The wheel covers are formed from 3 mm plastic sheet with a deep round hollow in the middle. Three M4 button-head screws hold each cover through the hollow's floor, and the sheet is drawn thinnest right there. I want something under the heads that keeps them from pulling through.

Datum is the hollow's axis. The screws sit on a 76 mm circle, 120° apart, through 4.5 mm holes. The floor is flat out to 109 mm diameter; beyond that it curves up into the wall with an 8 mm radius. The part stays visible from outside and gets wiped with disinfectant. There are two covers on a robot, so 200 a year.

Three loose washers would each press on a small patch of thin sheet. One disc under all three heads spreads the hold over the whole floor and is quicker to place.

It is 106 mm across, which leaves 1.5 mm to the start of the floor's corner radius, so it lies flat instead of riding up the curve. That also puts nearly 13 mm of metal between each screw hole and the edge. The three holes are 4.5 mm on the 76 mm circle, matching the cover's.

I use 1.5 mm 5052-H32 aluminium: stiff enough to bridge between the screws, and it does not rust where it is wiped. It is laser cut with no bends, then powder coated, since it shows.

The part in CadQuery (millimetres):

```python
"""Pod plate. Spreads the screws' hold over the hollow's floor, where the sheet is drawn thinnest."""

import math
import cadquery as cq

CLEAR = {3: 3.4, 4: 4.5, 5: 5.5, 6: 6.6, 8: 9, 10: 11}  # clearance holes
POD_PLATE = (106, 1.5)  # on the hollow's floor


def ring_of(diameter, angles):
    return [(diameter / 2 * math.cos(math.radians(a)), diameter / 2 * math.sin(math.radians(a))) for a in angles]


POD_HOLES = ring_of(76, (90, 210, 330))

plate = (
    cq.Workplane("XY")
    .circle(POD_PLATE[0] / 2)
    .extrude(POD_PLATE[1])
    .faces(">Z")
    .workplane(origin=(0, 0, POD_PLATE[1]))
    .pushPoints(POD_HOLES)
    .hole(CLEAR[4])
)

result = plate
```
